Each leg of a 2 kg dancing robot hangs from the body by two removable cheeks. This is the rear one, on the undriven side. Datum: hip roll axis, with z rearward from the hip's middle and y up. Sizes in mm.

- Bearing: a 6.0 shank, z 19.6 to 22.5, under a 9.6 shoulder. It is pressed into this part and turns on the motor's stub.
- Leg: two lugs with faces at z 22, 2 mm screws at x ±7.6, y -13.7, and a ring 4.2 across and 1.35 high round each. The leg's top is at y -18. Screw heads are 1.7 high.
- Body: its face is at z 17.5, in a recess of about 14.9 radius above the axis.
- Three wires coil round the bearing out to radius 11, as far as z 22.2, and leave downward between the lugs.
- Load: 57 N up or down when the leg's pitch motor stalls.
- Yearly need: 20,000.

The wires decide the form: this cheek has to be a hollow cap over their coil. It is moulded in PC-ABS with 2 mm walls and is open at its foot, where the wires run down into the leg.

It starts at z 18.3, 0.8 mm clear of the body, and is 27 mm wide with a round top, so it swings inside the recess. A boss in the middle holds the bearing's shank in a 5.92 mm bore, 0.08 tight.

Two more bosses sit on the lugs. Their 4.12 mm sockets press over the rings, which then take the side load and leave the screws only to clamp. Each screw bears on 1.6 mm of plastic at z 25. With the outer face at z 26.7, a 1.7 mm head ends flush.

The sides have 2° of draft and the outer edge is well rounded, since it passes close to the body.

The bearing's bore runs on past the shank to z 24.7, which leaves the 2 mm wall behind it. If it ended at z 22.7, there would be 4 mm of solid plastic, twice the wall, and the outer face would sink there.

A web 5 mm wide joins each screw boss to the side wall from z 22 outward. A free boss would stand only 0.34 mm from that wall, which would leave the mould a fin of steel that thin and about 1.4 mm high, and it would soon break. The price is plastic up to 3.7 mm thick between socket and side face, which may sink a little there; that face touches nothing.

The part in CadQuery (millimetres):

```python
"""Rear hip tongue."""

import math
import cadquery as cq

HIP_ROLL_Z = 230
HIP_Z = 182.5
WALL = 2
DRAFT = 1
FINE_DRAFT = 0.6  # ribs, bosses and bores
FORK = 18.3  # inner face of a cheek
CHEEK = 25.5  # the bearing's boss is drawn to 6 past this, beyond the outer face at TONGUE_OUT
BEYOND = 70  # past every shell, from its seam
CLEAR = 2.3
HEAD_HOLE = 4.3
WELL_D = 6.6
FLOOR = 1.6  # under a screw's head
LUG_TOP = 22
LUG_Y = 7.6
DOWEL_D, DOWEL_H = 4.2, 1.4  # rings round the lugs' screws, which take the side load, and the depth of their sockets
LUG_SEAT = LUG_TOP + DOWEL_H + FLOOR
TIGHT = 0.08  # interference of pegs, dowels and idlers
IDLER_D, IDLER_TOP, IDLER_SHANK, IDLER_END = 9.6, 19.6, 6, 22.5
HIP_TOP = 29.5
TONGUE_R, TONGUE_OUT, TONGUE_SCREW = 13.5, 26.7, -13.7


def slope(degrees):
    return math.tan(math.radians(degrees))


def turned(profile):
    """A profile (radius, z) revolved about Z."""
    return cq.Workplane("XZ").polyline(profile).close().revolve(360, (0, 0, 0), (0, 1, 0))


def pin(x, y, z0, z1, d, draft=FINE_DRAFT):
    """A round boss or bore: d across at z0, and wider by the draft toward z1."""
    return turned([(0, z0), (d / 2, z0), (d / 2 + (z1 - z0) * slope(draft), z1), (0, z1)]).translate((x, y, 0))


def tongue_skin(inset=0.0):
    foot = HIP_Z + HIP_TOP + 0.05 - HIP_ROLL_Z
    low = foot - 12
    seam = FORK - bool(inset)
    outline = (
        cq.Sketch()
        .rect(2 * (TONGUE_R - inset), TONGUE_R - low - 2 * inset)
        .vertices(">Y")
        .fillet(TONGUE_R - 0.2 - inset)
        .reset()
        .vertices("<Y")
        .fillet(6 - inset)
        .reset()
    )
    tongue = (
        cq.Workplane("XY", origin=(0, (TONGUE_R + low) / 2, seam))
        .placeSketch(outline)
        .extrude(TONGUE_OUT - inset - seam, taper=2)
        .faces(">Z")
        .edges()
        .fillet(4.5 - inset)
    )
    end = foot - bool(inset)
    above_foot = (
        cq.Workplane("XY", origin=(0, (30 + end) / 2, FORK - 2))
        .rect(60, 30 - end)
        .extrude(BEYOND - (FORK - 2), taper=DRAFT)
    )
    return tongue.intersect(above_foot)


def idler_boss():
    """Inside a cheek: the boss that holds an idler."""
    bore = (IDLER_SHANK - TIGHT) / 2  # runs on to the outer wall, which would sink over a solid end
    return turned([
        (bore + 0.3, IDLER_TOP),
        (IDLER_D / 2, IDLER_TOP),
        (IDLER_D / 2 + 0.2, CHEEK + 6),
        (bore - 0.1, CHEEK + 6),
        (bore, IDLER_END + 0.2),
        (bore, IDLER_TOP + 0.3),
    ])


def web(x, y, top=40):
    """Joins a screw's boss to the side wall."""
    grow = 2 * (top - LUG_TOP) * slope(FINE_DRAFT)
    return (
        cq.Workplane("XY", origin=(1.5 * x, y, LUG_TOP))
        .rect(abs(x), 5)
        .workplane(offset=top - LUG_TOP)
        .rect(abs(x) + grow, 5 + grow)
        .loft(ruled=True)
    )


def counterbore(x, y, low, seat, top=BEYOND):
    r = HEAD_HOLE / 2
    return turned([
        (0, low),
        (CLEAR / 2, low),
        (CLEAR / 2, seat),
        (r, seat),
        (r + (top - seat) * slope(FINE_DRAFT), top),
        (0, top),
    ]).translate((x, y, 0))


TONGUE_SCREWS = [(x, TONGUE_SCREW) for x in (-LUG_Y, LUG_Y)]

cavity = tongue_skin(WALL).cut(idler_boss())
for x, y in TONGUE_SCREWS:
    cavity = cavity.cut(pin(x, y, LUG_TOP, 40, WELL_D + 0.2)).cut(web(x, y))

cheek = tongue_skin().cut(cavity)
for x, y in TONGUE_SCREWS:
    cheek = cheek.cut(pin(x, y, LUG_TOP - 1, LUG_TOP + DOWEL_H, DOWEL_D - TIGHT, 0))
    cheek = cheek.cut(counterbore(x, y, LUG_TOP, LUG_SEAT))

result = cheek
```
